The gearbox's output shaft takes a customer's pulley. All positions are from the mounting face, positive outward.

- Planet carrier, from -15 to -10: it has a 6.00 mm square hole with 0.8 mm corner radii, and a 90 degree countersink, 8.4 mm across, on its rear side. No play is allowed here.
- Shims, 0.5 thick, at -10 and at 2.
- Two bearings of 8 mm bore, from -9.5 to -4.5 and from -3 to 2. The shaft slides through them at assembly.
- A circlip DIN 471 8 x 0.8 outside the front shim, from 2.5.
- The pulley has an 8 mm bore and a set screw. It needs shaft out to 20, with a flat from 5 to 20.

Loads: 4 N m in a knock, 100 N sideways at 10, and 50 N along the shaft in either direction. We make 30,000 a year.

The square end has to carry torque and also be riveted, so the shaft is 42CrMo4, strong but still ductile. It is turned, grooved and ground. The flat and the square are then milled.

It is 35 mm long. The round part is 7.99 mm, so it slides through the bearings and into the pulley. The flat leaves 7 mm and gives the set screw a seat over the outer 15 mm.

The square is 6.03 mm, 0.03 tight in the carrier, which removes play. With its 0.8 mm corners it fits inside the ground diameter, so a round shoulder remains to stop against the carrier. At 4 N m it sees about 4,000 / (0.208 x 6.03³) = 88 MPa. Its end is spread into the countersink and holds the carrier against a pull.

A groove of 7.6 x 0.9 mm takes the circlip, which stops the shaft moving inward. The bending there is small: 100 x 7.5 / 43 = 17 MPa.

The part in build123d (millimetres):

```python
"""Output shaft. z = 0 is the carrier's rear face, 15 behind the mounting face; +z points outward."""

from build123d import *

MOTOR_L = 48
PILOT_H = 2
SLIP = 0.01
CARRIER_T = 5
SQUARE = 6
SQUARE_R = 0.8
SQUARE_FIT, RIVET_D = 0.03, 8.4  # the output shaft is pressed into the carrier and riveted into a countersink
ADAPTER_T = 5.5
RING_L = 14
COVER_L = 9.5
EDGE = 0.3
OUTPUT_D = 8
OUTPUT_L = 20
FLAT_L = 15
FLAT = 7
SHIM_T = 0.5
CLIP_GROOVE_D = 7.6
CLIP_GROOVE_W = 0.9
RING_Z = MOTOR_L + ADAPTER_T
COVER_Z = RING_Z + RING_L
CARRIER_Z = COVER_Z - SHIM_T - CARRIER_T
FACE_Z = COVER_Z + COVER_L
NOSE_Z = FACE_Z + PILOT_H
OUTPUT_SHAFT_L, CLIP_AT = FACE_Z + OUTPUT_L - CARRIER_Z, NOSE_Z + SHIM_T - CARRIER_Z
UP = (Align.CENTER, Align.CENTER, Align.MIN)
OUTWARD = (Align.MIN, Align.CENTER)
CUT = Mode.SUBTRACT


def disc(d, z0, z1, mode=Mode.ADD):
    """A round boss or hole between two heights."""
    with Locations((0, 0, (z0 + z1) / 2)):
        Cylinder(d / 2, abs(z1 - z0), mode=mode)


def countersink(d, z0, z1, mode=CUT):
    """A 90 degree cone, d across at z0 and narrowing toward z1."""
    length = abs(z1 - z0)
    with Locations(Plane((0, 0, z0), z_dir=(0, 0, z1 - z0))):
        Cone(d / 2, d / 2 - length, length, align=UP, mode=mode)


def output_shaft_blank(tail):
    """Before riveting, the square stands out of the carrier by tail."""
    with BuildPart() as shaft:
        disc(OUTPUT_D - SLIP, CARRIER_T, OUTPUT_SHAFT_L)  # 8 g6, slides through the bearings 688
        chamfer(shaft.edges().sort_by(Axis.Z)[-1], EDGE)
        with BuildSketch(Plane.XY.offset(CLIP_AT)):
            Circle(OUTPUT_D)
            Circle(CLIP_GROOVE_D / 2, mode=CUT)
        extrude(amount=CLIP_GROOVE_W, mode=CUT)
        with BuildSketch(Plane.XY.offset(OUTPUT_SHAFT_L)), Locations((FLAT - OUTPUT_D / 2, 0)):
            Rectangle(OUTPUT_D, OUTPUT_D, align=OUTWARD)
        extrude(amount=-FLAT_L, mode=CUT)
        with BuildSketch(Plane.XY.offset(-tail)):  # square that drives from the carrier
            RectangleRounded(SQUARE + SQUARE_FIT, SQUARE + SQUARE_FIT, SQUARE_R)
        extrude(amount=tail + CARRIER_T)
        if tail:
            chamfer(shaft.edges().group_by(Axis.Z)[0], EDGE)
    return shaft.part


with BuildPart() as shaft:
    add(output_shaft_blank(0))
    countersink(RIVET_D, 0, CARRIER_T / 2, Mode.ADD)

result = shaft.part
```
